For the back of a robot's pedestal we want a removable panel, 120 a year. It hides the frame and gives access to the plugs.

Heights are from the floor, widths from the middle. The frame's rear face is flat, 489 mm wide, then turns 45 degrees at each side onto a corner face 112 mm wide, which the neighbouring side panel shares half and half. Between heights 109 and 847 the rear face has an opening, 370 mm wide. M5 threads wait at the middle, at heights 80 and 915, and on each corner face 20 mm from its centre line, at 72, 490 and 908. A skirt above starts at 944, and from its middle a mark juts out 150 mm. Outside the panel two anchor studs stand up to 70, 240 mm either side and 65 mm out.

Two connector housings, 142 x 46 mm, are mounted about 80 mm inside, centred 85 mm either side at height 245. Below them, in the middle, is an air fitting, 22 mm across, at 195. All three are plugged in from outside with the panel on.

The panel carries nothing, so 1.5 mm DC01 sheet will do, laser-cut and bent. Its two wings fold 45 degrees onto the corner faces. They stiffen the large flat face and put six of the eight screws out at the edges, where a thin panel would otherwise rattle.

Each wing stops 1.5 mm short of the corner's centre line. With the side panel doing the same, a 3 mm gap remains, and either panel comes off alone. This one can't be drawn straight off, as the anchor studs stand 18 mm higher than its lower edge: with all three lines unplugged, its top is tipped out from under the mark, and then it is lifted over the studs. The top edge is at 942, 2 mm under the skirt; the lower edge is at 52.

The window is 380 x 134 mm, from height 178 to 312. It is 5 mm wider at each side than the frame's opening, whose edges show in it. That leaves 29 mm beside the connectors and 44 above them for fingers, and 6 mm under the air fitting. But the panel is meant to hide the frame, and here it doesn't: the window must be narrowed to 366 mm, which covers those edges by 2 mm and still leaves 27 mm beside the connectors. Its corners are rounded to 4 mm. The screw holes are 6.5 mm for M5, because the frame behind is welded and its threads won't all sit exactly.

The part in FreeCAD (millimetres):

```python
"""Rear panel, drawn facing +x: z is the height from the floor, y the width from the middle, and x is from the pedestal's axis."""

import math
import FreeCAD as App
import Part
from FreeCAD import Vector

X = Vector(1, 0, 0)
SIDES = (1, -1)  # toward +y and toward -y
CLEAR = {3: 3.4, 4: 4.5, 5: 5.5, 6: 6.6, 8: 9, 10: 11, 12: 13.5, 16: 17.5}
PED_X = 340
PED_Y = 325
PED_CORNER = 80
PANEL_T, PANEL_Z, PANEL_GAP, PANEL_SCREW_IN = 1.5, (52, 942), 1.5, 20
PANEL_MID_SCREWS, PANEL_EDGE_SCREWS = (80, 915), (72, 490, 908)
INLET_W, INLET_Z = 380, (178, 312)


def corner_point(i, j, along, z, inset=0):
    """On the pedestal's corner face (i, j), so far from its middle toward the side face."""
    out, run = Vector(i, j, 0).normalize(), Vector(-i, j, 0).normalize()
    return Vector(i * (PED_X - PED_CORNER / 2), j * (PED_Y - PED_CORNER / 2), z) - out * inset + run * along


def panel_line(inset):
    """The panel's bend line at its foot, from tip to tip, so far inside the pedestal's faces."""
    x, y, corner = PED_X - inset, PED_Y - inset, PED_CORNER - inset * (2 - math.sqrt(2))
    z = PANEL_Z[0]
    return [
        corner_point(1, -1, -PANEL_GAP, z, inset),
        Vector(x, corner - y, z),
        Vector(x, y - corner, z),
        corner_point(1, 1, -PANEL_GAP, z, inset),
    ]


def panel_screws():
    """(points, way out) on the panel at +x."""
    rows = [([Vector(PED_X, 0, z) for z in PANEL_MID_SCREWS], X)]
    for s in SIDES:
        points = [corner_point(1, s, -PANEL_SCREW_IN, z) for z in PANEL_EDGE_SCREWS]
        rows.append((points, Vector(1, s, 0).normalize()))
    return rows


# Bent sheet, with an inner bend radius of 2
height = PANEL_Z[1] - PANEL_Z[0]
outer, inner = panel_line(0), panel_line(PANEL_T)
profile = Part.Face(Part.makePolygon(outer + inner[::-1] + outer[:1]))
part = profile.extrude(Vector(0, 0, height))
for x, r in ((PED_X - PANEL_T, 2), (PED_X, 2 + PANEL_T)):
    bends = [e for e in part.Edges if abs(e.Length - height) < 1e-4 and abs(e.CenterOfMass.x - x) < 1e-4]
    part = part.makeFillet(r, bends)

# Screw holes
cuts = []
for points, out in panel_screws():
    for p in points:
        cuts.append(Part.makeCylinder((CLEAR[5] + 1) / 2, 3 * PANEL_T, p + out * PANEL_T, out * -1))

# Inlet
depth = 3 * PANEL_T
opening = Part.makeBox(depth, INLET_W, INLET_Z[1] - INLET_Z[0], Vector(PED_X - 2 * PANEL_T, -INLET_W / 2, INLET_Z[0]))
cuts.append(opening.makeFillet(4, [e for e in opening.Edges if abs(e.Length - depth) < 1e-4]))

for tool in cuts:
    part = part.cut(tool)

result = part
Part.show(result)
```
